Along the top of each outer side of a wardrobe runs a moulding that continues the one on the front. Two go into each wardrobe, 4,000 a year.

Measured back from the side's front edge and down from its top:
- The side is 539 mm deep and 16 mm thick, with upright grain. Its depth may grow by 0.9 % in damp months.
- It has a round 4.5 mm hole at 110 mm and slots, 12 mm long overall, at 269.5 and 429 mm, all 30 mm down. 4 by 30 mm screws come through from inside, under 1.2 mm washers.
- The front moulding's end is 70 mm high and stands 18 mm out from the side. Its lower edge has an 8 mm quarter round, set back by a 3 mm step.
- Nothing may show outside. The moulding carries only itself.

The trouble here is crossed grain: the side swells along the moulding's length, and the moulding hardly does. Glue would split one of them, so screws alone hold it. The one in the round hole fixes it near the front, where the corner shows. At the last slot, 319 mm further back, the side moves 2.9 mm, and the screw has 4 mm each way.

It is a pine strip, 539 by 70 by 18 mm, with the grain along it. The 8 mm quarter round and its 3 mm step repeat the front's profile.

The pilots are 2.6 mm wide and 14.5 mm deep. The screws enter 30 - 16 - 1.2 = 12.8 mm, and 3.5 mm of wood stays in front. Pilots lie evenly about the middle, so one piece fits left and right. It is bored from the back and moulded from the face.

The model, in CadQuery:

```python
"""Side crown."""

import cadquery as cq

DEPTH = 560
HEIGHT = 1800
TRIM_T = 18  # crowns and plinths
BACK_T = 3
RISE = 45  # of the arches in crown and doors
CASE_D = DEPTH - TRIM_T - BACK_T
CASE_Z1 = HEIGHT - RISE
CROWN_H = 70
CROWN_R = 8
LEDGE = 3  # step beside the quarter round
TRIM_PILOT = (2.6, 14.5)
TRIM_Y = (110, CASE_D / 2, CASE_D - 110)
CROWN_SCREW_Z = 1725


def moulding(length, height, radius):
    """A strip along x, its back on y = 0, with a stepped quarter round on top."""
    base = (
        cq.Workplane("XY", origin=(0, -TRIM_T, 0))
        .box(length, TRIM_T, height - radius, centered=(True, False, False))
    )
    return (
        cq.Workplane("XY", origin=(0, LEDGE - TRIM_T, 0))
        .box(length, TRIM_T - LEDGE, height, centered=(True, False, False))
        .edges(">Z and <Y")
        .fillet(radius)
        .union(base)
    )


# modelled upside down, like a plinth
crown = (
    moulding(CASE_D, CROWN_H, CROWN_R)
    .copyWorkplane(cq.Workplane("ZX"))
    .pushPoints([(CASE_Z1 - CROWN_SCREW_Z, y - CASE_D / 2) for y in TRIM_Y])
    .hole(*TRIM_PILOT)
)

result = crown
```
